Design the shaft of a 200 W servo motor; 60,000 are needed a year. z runs from the mounting face toward the output end.

- Output: 14 h6 to z = 30, key 5 x 5 x 20 mm sunk 3 mm, M4 end thread 15 mm deep.
- Oil seal: lip on 14.8 mm diameter, at z = 1.4 to 2.2.
- Front bearing: 15 mm bore, z = -5.2 to -16.2, inner ring 21.4 mm outside; fixed both ways.
- Rotor core with end rings: 16 mm bore, z = -20.5 to -43.5, bonded; one tab 2.44 mm wide and 0.8 mm high sets its angle.
- Rear bearing: 10 mm bore, z = -46.5 to -54.5, inner ring 15.1 mm outside.
- Encoder hub: 1:10 cone, 6.5 mm at z = -55.5, 5 mm long, drawn on by an M3 screw.
- Loads: 245 N radial at z = 25, 74 N axial either way, 2.24 N m, 6,000 rpm.

Every seat has to run true to the others, so the shaft is turned from C45 bar and all seats are ground in one holding. C45 also takes induction hardening, which the seal track needs against wear.

That one holding is between centres, so each thread opens in a 60-degree centre, 5 mm wide in front and 4 mm at the rear. A bare hole or a 90-degree sink would rest on the grinder's centre only by an edge; these give it 0.87 mm of cone ahead of either thread. The rear one still leaves a rim 0.7 mm wide on the end face.

Diameters fall both ways from a 19 mm collar. The front bearing stops on one side of it and the rotor core on the other, and each piece slides on from its own end. The collar stays inside the 21.4 mm inner ring, clear of the bearing's seal. A groove for a 15 mm circlip holds that ring from the front.

Bending peaks at the front bearing: 245 N x 35.7 mm = 8.7 N m, or 26 MPa in 15 mm. Bearing fits set the diameters, not strength.

The journals are 0.005 mm over size for a light press. Grooves 0.2 mm deep at the shoulders let the grinding wheel run out. The core's keyway, 2.5 mm wide and 1 mm deep, is open to the rear, so the tabs slide straight in.

The part in CadQuery (millimetres):

```python
"""Shaft."""

import cadquery as cq

PILOT_H = 3
LEAD_IN = 0.3
SLIP = 0.01  # half of it puts the h6 shaft end in the middle of its field
RELIEF_W, RELIEF_DEPTH = 1.1, 0.2  # grooves at the shoulders of seats
PITCH = {2: 0.4, 2.5: 0.45, 3: 0.5, 4: 0.7}
FRONT_BEARING, REAR_BEARING = (15, 35, 11, 21.4, 6), (10, 26, 8, 15.1, 4.76)
FRONT_SEAT, REAR_SEAT = -16.2, -46.5  # where the shaft's shoulders bear
CLIP_Z = FRONT_SEAT + FRONT_BEARING[2]
SHAFT_CLIP_D = 14.3
SHAFT_GROOVE_W = 1.1
SHAFT_CLIP_LAND = 1.1
SEAL_TRACK_D = 14.8  # the front bearing passes over it untouched
SHAFT_D, SHAFT_L = 14, 30
KEY_W = 5
KEY_L = 20
KEYWAY_DEPTH = 3
END_THREAD, END_THREAD_L, END_CENTRE_D = 4, 15, 5
COLLAR_D, CORE_BORE, NECK_D, STUB_D = 19, 16, 13, 6.5
STUB_Z, SHAFT_END, STUB_TAPER = -55.5, -60.5, 0.1  # the encoder's 1:10 cone
HUB_THREAD, HUB_THREAD_L, HUB_CENTRE_D = 3, 5.5, 4
CENTRE_DEPTH = 3 ** 0.5 / 2  # of a 60-degree grinding centre down to its point, for each mm of width
BEARING_FIT, KEY_FIT, CORE_PLAY = 0.005, 0.03, 0.06
CORE_KEYWAY_W = 2.5
CORE_KEYWAY_DEPTH = 1
SHEET = 0.5
LAYERS = 40
STACK = LAYERS * SHEET
STACK_FRONT = -22
STACK_REAR = STACK_FRONT - STACK
BALANCE_T = 1.52
CORE_SHOULDER = STACK_FRONT + BALANCE_T


def on_top(x, y, z):
    """A plane that faces up, along the shaft's y; its own y points to the rear."""
    return cq.Plane(origin=(x, y, z), xDir=(1, 0, 0), normal=(0, 1, 0))


def drill_depth(size, thread_length):
    return thread_length + 1.6 * PITCH[size]


def half_section(points):
    """The half section of a round piece, from (radius, z) points."""
    return cq.Workplane("XZ").polyline(points).close()


def blind_hole(d, length, drill_d, depth):
    """The room of a drilled hole that goes down from z = 0 and ends in the drill's point; its first length is widened to d."""
    mouth = [(d / 2, 0), (d / 2, -length), (drill_d / 2, -length)] if d > drill_d else [(d / 2, 0)]
    section = half_section([(0, 0), *mouth, (drill_d / 2, -depth), (0, -depth - 0.3 * drill_d)])
    return section.revolve(360, (0, 0, 0), (0, 1, 0))


def blind_thread(size, length):
    return blind_hole(size, length, size - PITCH[size], drill_depth(size, length))


FRONT_JOURNAL, REAR_JOURNAL = FRONT_BEARING[0] + BEARING_FIT, REAR_BEARING[0] + BEARING_FIT  # the middle of k5
END_SEAT_D, KEYWAY_W = SHAFT_D - SLIP / 2, KEY_W - KEY_FIT  # h6 and P9
CORE_SEAT_D, CORE_SEAT_END = CORE_BORE - CORE_PLAY, STACK_REAR - BALANCE_T - 1.3
JOURNAL_FRONT = CLIP_Z + SHAFT_GROOVE_W + SHAFT_CLIP_LAND
END_SEAT_Z, TRACK_REAR = PILOT_H + 0.8, JOURNAL_FRONT + 0.6


def on_cone(z):
    return (STUB_D - STUB_TAPER * (STUB_Z - z)) / 2, z


SHAFT_FRONT = [
    (END_SEAT_D / 2 - 0.5, SHAFT_L), (END_SEAT_D / 2, SHAFT_L - 0.5), (END_SEAT_D / 2, END_SEAT_Z),
    (SEAL_TRACK_D / 2, PILOT_H), (SEAL_TRACK_D / 2, TRACK_REAR),
    (FRONT_JOURNAL / 2, JOURNAL_FRONT), (FRONT_JOURNAL / 2, FRONT_SEAT), (COLLAR_D / 2, FRONT_SEAT),
]
SHAFT_REAR = [
    (on_cone(SHAFT_END)[0] - LEAD_IN, SHAFT_END), on_cone(SHAFT_END + LEAD_IN), on_cone(STUB_Z),
    (REAR_JOURNAL / 2 - LEAD_IN, STUB_Z), (REAR_JOURNAL / 2, STUB_Z + 0.8), (REAR_JOURNAL / 2, REAR_SEAT),
    (NECK_D / 2, REAR_SEAT), (NECK_D / 2, REAR_SEAT + 0.6),
    (CORE_SEAT_D / 2 - LEAD_IN, CORE_SEAT_END), (CORE_SEAT_D / 2, CORE_SEAT_END + 1), (CORE_SEAT_D / 2, CORE_SHOULDER), (COLLAR_D / 2, CORE_SHOULDER),
]
FRONT_GROOVES = [(SHAFT_CLIP_D, CLIP_Z, SHAFT_GROOVE_W), (FRONT_BEARING[0] - 2 * RELIEF_DEPTH, FRONT_SEAT, RELIEF_W)]
REAR_GROOVES = [(d - 2 * RELIEF_DEPTH, z, -RELIEF_W) for d, z in ((STUB_D, STUB_Z), (REAR_BEARING[0], REAR_SEAT), (CORE_BORE, CORE_SHOULDER))]
KEY_PLANE = on_top(0, SHAFT_D / 2 - KEYWAY_DEPTH, SHAFT_L)
CORE_KEY_PLANE = on_top(0, CORE_BORE / 2 - CORE_KEYWAY_DEPTH, REAR_SEAT)

shaft = half_section([
    (0, SHAFT_L - CENTRE_DEPTH * END_CENTRE_D), (END_CENTRE_D / 2, SHAFT_L), *SHAFT_FRONT,
    *SHAFT_REAR[::-1], (HUB_CENTRE_D / 2, SHAFT_END), (0, SHAFT_END + CENTRE_DEPTH * HUB_CENTRE_D),
]).revolve(360, (0, 0, 0), (0, 1, 0))

for d, z, width in FRONT_GROOVES + REAR_GROOVES:
    shaft = shaft.cut(cq.Workplane("XY", origin=(0, 0, z)).circle(COLLAR_D / 2).circle(d / 2).extrude(width))

keyway = cq.Workplane(KEY_PLANE).slot2D(2 * KEY_L, KEYWAY_W, 90).extrude(KEYWAY_DEPTH + 1)
core_keyway = (
    cq.Workplane(CORE_KEY_PLANE)
    .slot2D(2 * (STACK_FRONT - REAR_SEAT) + CORE_KEYWAY_W, CORE_KEYWAY_W, 90)
    .extrude(CORE_KEYWAY_DEPTH + 1)
)
end_thread = blind_thread(END_THREAD, END_THREAD_L).translate((0, 0, SHAFT_L))
hub_thread = (
    blind_thread(HUB_THREAD, HUB_THREAD_L)
    .rotate((0, 0, 0), (1, 0, 0), 180)
    .translate((0, 0, SHAFT_END))
)

result = shaft.cut(keyway).cut(core_keyway).cut(end_thread).cut(hub_thread)
```
